Ropes and fingers must be kept off the end of a propeller shaft that finishes 1 mm inside the open mouth of a thruster duct. The duct is 152.4 mm outside and 146 mm inside, and has two opposite 5.5 mm holes 15 mm in from its end, ready for this part. The propeller's blades turn about 45 mm inside the mouth. Water flows both ways through the mouth, so block as little of it as you can. Allow for a 50 N push at the middle, in sea water, without touching the shaft. The need is 24 a year.

A strip across the mouth covers the shaft's end from straight ahead, and a grille closes both sides. They are cut as one piece from 1.52 mm stainless 316 sheet. The strip is 31.75 mm wide, and bent twice into a U that slips over the duct with 0.1 mm to spare. The inner bend radius is 1.9 mm, a little over the sheet's thickness.

The legs are 34 mm long, with a 5.5 mm hole 24 mm from the outer face. That sets the crosspiece 7.5 mm beyond the duct's end and 8.5 mm from the shaft. Taken as simply supported, 50 N gives 50 x 152.5 / 4 = 1,906 N mm on a section of 12.2 mm³, or 156 MPa, and bends it about 2 mm. Welded or soft 316 yields at about 205.

The price is flow: about 48% of the bore is blocked, 28% of it by the strip. A narrower one would bend more easily.

The strip alone would not keep fingers and ropes off. Each side would be open 57 mm wide, so a hand or a slack rope could pass the strip and reach the shaft and the blades. The grille's slots are 6 mm wide, between webs of 1.5 mm. The nearest is about 15 mm from the shaft's end, where ISO 13857 asks for 10. Round the grille a gap of 7.5 mm is left to the duct's end. That asks for 20 mm, and the blades are 45 mm in; a gap over 8 mm would ask for 80, so the crosspiece can stand little further out. Cord thinner than that gap can still be drawn in.

The grille also shuts off the lock nuts of the bar's two screws, which sit inside the duct. So fit the bar before the thruster goes in, and hold the nuts from the duct's other end. To take the bar off, draw the thruster out first.

A second strip, 9 mm wide, crosses the first and stiffens the grille. Its ends are bent down to 0.2 mm from the duct's end, and rest there when a hand leans on the grille. Taken as simply supported, 40 N halfway out gives 40 x 59.5 / 4 = 595 N mm on a section of 3.47 mm³, or 172 MPa. A thin web takes less. Even held fast at both ends, the longest, 54 mm with a section of 0.58 mm³, yields at 8 x 205 x 0.58 / 54 = 18 N. So a firm push, and not only a hard knock, can bend the thin webs, but not on to the shaft, which lies behind the wide strip. A bent web widens its slot, so straighten it before the next dive.

The model, in CadQuery:

```python
"""Port duct bar. y runs from the crosspiece's outer face toward the duct, whose end is at y = 9."""

import cadquery as cq

CLEAR = {3: 3.4, 4: 4.5, 5: 5.5, 6: 6.6}
STRIP_T = 1.52
DUCT_D = 152.4
POST_Y = (74, 140)
DUCT_BAR_W, DUCT_BAR_Y = 31.75, (164, 214)
GRILLE_D, GRILLE_SLOT, GRILLE_WEB, GRILLE_WEBS = 144, 6, 1.5, 18  # keeps fingers and ropes out on both sides of the strip
CROSS_W, CROSS_INSIDE, CROSS_FOOT = 9, 149.2, 8.8  # a second strip, whose feet come down on the wall of the duct


def channel(inside, leg, thick, width):
    """A U that stands on y = 0, with an inner radius of one thickness or a little more."""
    r = 1.75 * thick

    def block(across, y, radius):
        return (
            cq.Workplane("XY", origin=(0, y, 0))
            .box(across, leg - y, width, centered=(True, False, True))
            .edges("|Z and <Y")
            .fillet(radius)
        )

    return block(inside + 2 * thick, 0, r + thick / 2).cut(block(inside, thick, r - thick / 2))


k = 0

slots = (
    cq.Workplane("XZ")
    .circle(GRILLE_D / 2 - GRILLE_WEB)
    .extrude(-STRIP_T)
    .cut(
        cq.Workplane("XZ")
        .rarray(GRILLE_SLOT + GRILLE_WEB, 1, GRILLE_WEBS, 1)
        .rect(GRILLE_WEB, GRILLE_D)
        .extrude(-STRIP_T)
    )
)
cross = channel(CROSS_INSIDE, CROSS_FOOT, STRIP_T, CROSS_W).rotate((0, 0, 0), (0, 1, 0), 90)
duct_bar = channel(DUCT_D + 0.1, DUCT_BAR_Y[k] - POST_Y[1] + 10, STRIP_T, DUCT_BAR_W)
holes = (
    cq.Workplane("YZ", origin=(-DUCT_D, DUCT_BAR_Y[k] - POST_Y[1], 0))
    .circle(CLEAR[5] / 2)
    .extrude(2 * DUCT_D)
)

bar = (
    cq.Workplane("XZ")
    .circle(GRILLE_D / 2)
    .extrude(-STRIP_T)
    .cut(slots)  # the slots; the two strips then close those that they cross
    .union(cross)
    .union(duct_bar)
    .cut(holes)
)

result = bar
```
